- Closes a doorway in the side of a capsule's equipment bay. Batteries and electronics go in and out here, and the gas tanks are charged through it.
- Wall: aluminium cylinder, 680 mm outside radius, 8 mm thick.
- Doorway: 350 mm round the wall by 140 mm along it, corners of 20 mm radius.
- Along the wall there is room for 120 mm either side of the doorway's middle. A ring stands 130 mm outside the wall, in front of everything more than 55 mm aft of that middle.
- The door carries no part of the wall's load, only its own weight at 9 g.
- It must come off from outside with hand tools, many times before a flight.
- 2 a year.

With only its own weight to hold, the door can be thin. I cut it from 2 mm 6061-T6 sheet with its holes and roll it to the wall's 680 mm radius, so it lies close on the outside. A door set into the opening would need a frame behind it, and that would narrow the doorway.

It measures 400 × 190 mm and laps the wall by 25 mm on every side. The screw line runs 12 mm from the door's edge, which puts it 13 mm from the doorway, near the middle of the lap.

There are 18 holes of 4.5 mm for M4 screws into threads in the wall: seven along each long edge and two more on each short one. They stand at most 63 mm apart and draw the thin sheet down all round. Those behind the ring are turned with a short key. The corners are rounded to 12 mm. At 9 g the door's 0.4 kg pulls with 36 N, or 2 N a screw.

The part in OpenSCAD (millimetres):

```openscad
// Door.

$fn = 96;

BODY_R = 680;
DOOR_SIZE = [400, 190];
COVER_T = 2;
CORNER = 12;
CLEARANCE = 4.5;
WALL_FN = 1080;
eps = 0.1;

// A row of screws along each edge of a rectangle, with none twice.
function border(x, y, across, up) = concat(
    [for (v = [-y, y], k = [0 : across - 1]) [x * (2 * k / (across - 1) - 1), v]],
    [for (u = [-x, x], k = [1 : up - 2]) [u, y * (2 * k / (up - 1) - 1)]]
);

function degrees(a) = a * 180 / PI;

DOOR_SPOTS = border(DOOR_SIZE[0] / 2 - 12, DOOR_SIZE[1] / 2 - 12, 7, 4);

// Places on a round wall, each so many mm round and up.
module on_wall(r, spots) {
    for (s = spots)
        rotate([0, 0, degrees(s[0] / r)])
            translate([r, 0, s[1]])
                rotate([0, 90, 0])
                    children();
}

// The waste outside a rounded corner whose tip is at the origin.
module corner_waste(r) {
    difference() {
        translate([-r, -r]) square(r + eps);
        translate([-r, -r]) circle(r);
    }
}

// A round-cornered patch of a wall whose outside is at r; its width is measured on the outside.
module patch(r, t, size, corner) {
    half = degrees(size[0] / 2 / r);
    difference() {
        rotate([0, 0, -half])
            rotate_extrude(angle = 2 * half, $fn = WALL_FN)
                translate([r - t, -size[1] / 2])
                    square([t, size[1]]);

        for (my = [0, 1], mz = [0, 1])
            mirror([0, my, 0]) mirror([0, 0, mz])
                rotate([0, 0, half])
                    translate([r - t - 1, 0, size[1] / 2])
                        rotate([90, 0, 90])
                            linear_extrude(t + 2)
                                corner_waste(corner);
    }
}

difference() {
    patch(BODY_R + COVER_T, COVER_T, DOOR_SIZE, CORNER);
    on_wall(BODY_R + COVER_T, DOOR_SPOTS)
        translate([0, 0, -COVER_T - 1])
            cylinder(d = CLEARANCE, h = COVER_T + 2);
}
```
